- Rear half of the hollow head that bridges a robot's two pillars. It carries the emergency stop. 2,000 a year.
- Datum: x from the centre plane, y rearward from the wheel axle, z from the floor.
- Front half meets it at y 55; a separate lid closes the top.
- Metal bridge inside: rear face at y 150, with M4 nuts at x ±118, z 1,196 and 1,226. The face is open between x ±96 in its lower part.
- Outer pillar covers begin at x ±218; inner pillar panels, flat at x ±202, end at z 1,065.4.
- Food on the top tray needs the space below z 1,100 between the pillars.
- Stop button: 16 mm thread, panel up to 3.5 mm, 28 mm deep plus 6 mm tabs, on the centre line at z 1,195. People will slap it.

The piece must be hollow, close the back and hold a button, so it is black ABS, 3 mm thick, drawn rearward from the mould. Splitting the head at y 55, near its widest section, lets both halves release.

The back wall stands at y 178. The button's 28 mm then end level with the bridge's face, and its tabs reach into the opening there. Its hole is 16.2 mm, and the 3 mm wall is within the 3.5 mm that the button clamps.

Four pockets run from the outer wall to the bridge and carry the screws. Their floors, 2.5 mm thick, bear on the metal, so a slap on the button goes into the frame and not into the seam. The holes are 5.2 mm for M4 to allow for shrinkage.

A plain back wall is too weak for that slap. It spans 236 mm between the pockets, and its upper and lower edges lie 116 mm apart. A hard slap, taken as 250 N, bends it by 4 to 10 mm and stresses it to between 37 and 49 MPa; ABS yields at about 40. So two level ribs stand inside it, at z 1,180 and 1,210 from x -118 to 118, tied to the pockets by an upright rib at each end. All are 22 mm deep, 2 mm thick at the wall and 1.5 mm at the free edge, so that they release. Taken as a beam that rests on the pockets, the ribbed wall bends by about 3 mm and is stressed to about 27 MPa. The level ribs leave 3 mm above and below the button's fixing ring, 22 mm across, for its key.

Two legs reach down to z 1,066 and carry on the pillars' inner panels. Between them the underside is at about z 1,132, clear of the food. Gaps to the neighbours are 0.3 to 0.6 mm.

Plain shoulders do not keep those gaps. Beside the lid's opening each is a strip 29 mm wide, held only at the back and free for about 80 mm; 5 N at its tip bends it by about 5 mm. So each shoulder has a rib beneath it at x ±200, from the seam to the back. The rib clears the bridge's top, at z 1,248, by 0.6 mm at the seam and 0.3 mm at y 128, where the bridge ends beneath it. With it 5 N lifts the tip by about 0.7 mm, and a hard push lands on the bridge. It is 1.2 mm thick at the seam and 2 mm at the back; that is a draft of only a quarter of a degree, so its slot in the core is polished lengthwise.

CAD program (build123d, mm):

```python
"""Head rear."""

import functools
import math
from build123d import *

WALL = 3
THIN_WALL = 2.5
DRAFT = 0.7
SEAM = 0.6  # shadow gap between two shells
SHELL_HOLE = 5.2
POCKET_BORE, POCKET_WALL = 10, 2
SIDES = (1, -1)  # the robot's left, then its right
PILLAR_Z, PILLAR_TOP, PILLAR_CORNER = 460, 1255, 32
EDGE_X = 218
LINER_X = 202
EDGE_Y, FRONT_LEAN, REAR_LEAN = 117, 4.9, 3.6  # a pillar's front and rear edges at PILLAR_Z, and how they lean back
LINER_BEVEL = 45
RIM_H = 3
HEAD_Z = 1066
HEAD_ROW_Z = 1200
HEAD_SPLIT_Y = 55  # the hollow head is moulded in two halves and a lid
HEAD_ROWS = (
    (-86, 12.5, (130, 1273, 30), (169, 1228, 10), (118, 1144, 55)),
    (-53, 5, (140, 1283, 60), (212, 1237, 14), (209, 1137, 16)),
    (-18, 4, (148, 1287, 70), (232, 1243, 14), (230, 1134, 10)),
    (HEAD_SPLIT_Y, 0, (150, 1289, 70), (236, 1245, 14), (234, 1132, 10)),
    (128, 4, (148, 1287, 70), (232, 1243, 14), (230, 1134, 10)),
    (162, 3.5, (140, 1281, 60), (212, 1237, 14), (209, 1138, 16)),
    (178, 0, (126, 1266, 40), (176, 1228, 14), (168, 1150, 30)),
)
HEAD_ROW_WALLS = ((1, 0.5), (0.6, 0.9), (0, 1), (0, 1), (0, 1), (-0.6, 0.85), (-1, 0.4))  # share of the wall along y and across
ARCH_TOP, ARCH_R = 1137, 33
LID_PLAN = ((136, -62, 30), (178, -48, 8), (186, -20, 60), (188, HEAD_SPLIT_Y, 300), (186, 128, 30), (140, 156, 30))
STOP_Z = 1195
HEAD_SCREWS = [(s * 118, z) for s in SIDES for z in (1196, 1226)]
BRIDGE_TOP = 1248
BRIDGE_REAR = 150
BACK_RIBS, BACK_RIB_T = (1180, 1210), 1.5  # levels under and over the stop button, and thickness at the free edge
SHOULDER_RIB_X, SHOULDER_RIB_Z, SHOULDER_RIB_T = 200, BRIDGE_TOP + 0.6, 1.2  # lower edge and thickness at the seam
EMERGENCY_STOP_D = 16  # threaded body in the hole


def tan(degrees):
    return math.tan(math.radians(degrees))


def polar(radius, degrees):
    return radius * math.cos(math.radians(degrees)), radius * math.sin(math.radians(degrees))


def edge_y(z):
    """Front and rear edge of a pillar at height z."""
    return -EDGE_Y + (z - PILLAR_Z) * tan(FRONT_LEAN), EDGE_Y + (z - PILLAR_Z) * tan(REAR_LEAN)


def facing(origin, way, across=None):
    """A plane at origin whose normal is way."""
    return Plane(origin, x_dir=across or ((0, 1, 0) if abs(way[0]) > 0.9 else (1, 0, 0)), z_dir=way)


def outline(corners, plane=Plane.XY, inset=0):
    """A face through corners (u, v, radius), counter-clockwise, drawn in by inset."""
    spots, turns = [Vector(u, v) for u, v, _ in corners], []
    for k, (_, _, radius) in enumerate(corners):
        back, ahead = ((spots[j % len(spots)] - spots[k]).normalized() for j in (k - 1, k + 1))
        half, middle = math.acos(back.dot(ahead)) / 2, (back + ahead).normalized()
        step = math.copysign(1, ahead.cross(back).Z) * inset
        corner, radius = spots[k] + middle * (step / math.sin(half)), radius and radius - step
        reach, dip = radius / math.tan(half), radius / math.sin(half) - radius
        turns.append((corner + back * reach, corner + middle * dip, corner + ahead * reach))
    edges = []
    for turn, following in zip(turns, turns[1:] + turns[:1]):
        if (turn[0] - turn[2]).length > 1e-6:
            edges.append(Edge.make_three_point_arc(*turn))
        edges.append(Edge.make_line(turn[2], following[0]))
    return plane * Face(Wire(edges))


def lofted(faces, ruled=False):
    return Solid.make_loft([face.outer_wire() for face in faces], ruled)


def prism(face, way):
    return Solid.extrude(face, Vector(way))


def slab(x=(-400, 400), y=(-400, 400), z=(-50, 1400)):
    return Solid.make_box(x[1] - x[0], y[1] - y[0], z[1] - z[0], Plane((x[0], y[0], z[0])))


def peg(plane, diameter, length, draft=DRAFT):
    """A drafted round that starts on the plane and grows along its normal."""
    if not draft:
        return Solid.make_cylinder(diameter / 2, length, plane)
    return Solid.make_cone(diameter / 2, diameter / 2 + length * tan(draft), length, plane)


def pad(plane, length, width, height, draft=DRAFT):
    """A drafted rectangle that starts on the plane and grows along its normal."""
    corners = [(u * length / 2, v * width / 2, 0) for u, v in ((1, -1), (1, 1), (-1, 1), (-1, -1))]
    return lofted([outline(corners, plane), outline(corners, plane.offset(height), -height * tan(draft))], True)


def pocket(seat, length, skin=0, bore=POCKET_BORE):
    """A screw pocket that stands on its seat: the outside with skin 0, the bore with skin 1."""
    return peg(seat.offset(skin * THIN_WALL), bore + 2 * POCKET_WALL * (1 - skin), length)


def screw_hole(seat, diameter=SHELL_HOLE):
    return peg(seat.offset(-0.5), diameter, THIN_WALL + 1)


def leaning(y, lean):
    """A plane that faces forward and leans back, through y at HEAD_ROW_Z."""
    run, rise = polar(1, lean)
    return facing((0, y, HEAD_ROW_Z), (0, -run, rise))


def head_section(row, back=0, inset=0):
    y, lean, *corners = row
    half = [(x, (z - HEAD_ROW_Z) / polar(1, lean)[0], radius) for x, z, radius in corners]
    return outline(half[::-1] + [(-u, v, radius) for u, v, radius in half], leaning(y, lean).offset(-back), inset)


def arch(inset):
    """The room between the head's legs, which carry on the liners' bevels."""
    front, rear = edge_y(HEAD_ROW_Z)

    def section(y, lean, flare, slack):
        half, top = LINER_X + flare + slack, ARCH_TOP - HEAD_ROW_Z + flare / 2 + slack
        corners = [(half, -220, 0), (half, top, ARCH_R + flare), (-half, top, ARCH_R + flare), (-half, -220, 0)]
        return outline(corners, leaning(y, lean), -inset)

    def bevel(rim, way, lean):
        return [section(rim + way * run, lean, (EDGE_X - RIM_H - LINER_X) * (1 - run / LINER_BEVEL) ** 2, 0.6 - run / 80) for run in (-3, 21, LINER_BEVEL)]

    ahead, behind = bevel(front, 1, FRONT_LEAN), bevel(rear, -1, REAR_LEAN)
    return lofted(ahead).fuse(lofted([ahead[2], section(HEAD_SPLIT_Y, 0, 0, -0.8), behind[2]], True), lofted(behind))


@functools.cache
def head_body(inset, past=0):
    """The visor with its brow and shoulders, on an arch whose ends have the pillar covers' outline."""
    rows = [head_section(row, inset * along, inset * across) for row, (along, across) in zip(HEAD_ROWS, HEAD_ROW_WALLS)]
    visor = lofted(rows[:3]).fuse(lofted(rows[2:5], True), lofted(rows[4:]))
    low, wide = HEAD_Z - past - inset, EDGE_X - SEAM / 2 + past
    top = PILLAR_TOP - 0.4
    ends = [(edge_y(low)[1], low, 0), (edge_y(top)[1], top, PILLAR_CORNER), (HEAD_SPLIT_Y, top + 1.2, 0), (edge_y(top)[0], top, PILLAR_CORNER), (edge_y(low)[0], low, 0)]
    legs = prism(outline(ends, Plane.YZ.offset(-wide - 1), inset), (2 * wide + 2, 0, 0)) - arch(inset)
    return (visor + legs) & slab(x=(-wide, wide))


@functools.cache
def head_skin():
    return head_body(0) - head_body(WALL, 1)


def lid_outline(grow):
    corners = list(LID_PLAN) + [(-x, y, radius) for x, y, radius in LID_PLAN[::-1]]
    return prism(outline(corners, Plane.XY.offset(BRIDGE_TOP - 10), -grow), (0, 0, 120))


HEAD_REAR_SEATS = [facing((x, BRIDGE_REAR, z), (0, 1, 0)) for x, z in HEAD_SCREWS]
STOP_PLANE = facing((0, HEAD_ROWS[-1][0], STOP_Z), (0, 1, 0))


def stop_hole():
    return peg(STOP_PLANE.offset(-WALL - 0.5), EMERGENCY_STOP_D + 0.2, WALL + 1)


def back_ribs():
    """Level ribs under and over the stop button, and an upright one at each end that ties them to the pockets."""
    x, top = HEAD_SCREWS[1]
    foot, front = BACK_RIBS[0] - BACK_RIB_T, BRIDGE_REAR + 3
    ribs = [(0, z, 2 * x, BACK_RIB_T) for z in BACK_RIBS] + [(s * x, (foot + top) / 2, BACK_RIB_T, top - foot) for s in SIDES]
    depth = HEAD_ROWS[-1][0] - WALL + 1 - front  # 1 mm into the wall
    return [pad(facing((u, front, z), (0, 1, 0)), across, up, depth) for u, z, across, up in ribs]


def shoulder_ribs():
    """Stiffen the strips beside the lid's opening; they grow rearward to let the core out, and run out in the skin."""
    seats = [facing((s * SHOULDER_RIB_X, HEAD_SPLIT_Y + 1, SHOULDER_RIB_Z + 12), (0, 1, 0)) for s in SIDES]
    return [pad(seat, SHOULDER_RIB_T, 24, 120, 0.25) & head_body(0).translate((0, 0, -1)) for seat in seats]


with BuildPart() as shell:
    add(head_skin())
    split(bisect_by=Plane.XZ.offset(-SEAM / 2 - HEAD_SPLIT_Y), keep=Keep.BOTTOM)
    add([lid_outline(SEAM / 2), stop_hole()], mode=Mode.SUBTRACT)
    add([pocket(seat, 40).split(STOP_PLANE.offset(-1), Keep.BOTTOM) for seat in HEAD_REAR_SEATS])
    add(back_ribs() + shoulder_ribs())  # before the pockets are bored, so that the bores stay clear
    add([pocket(seat, 40, 1) + screw_hole(seat) for seat in HEAD_REAR_SEATS], mode=Mode.SUBTRACT)

result = shell.part
```
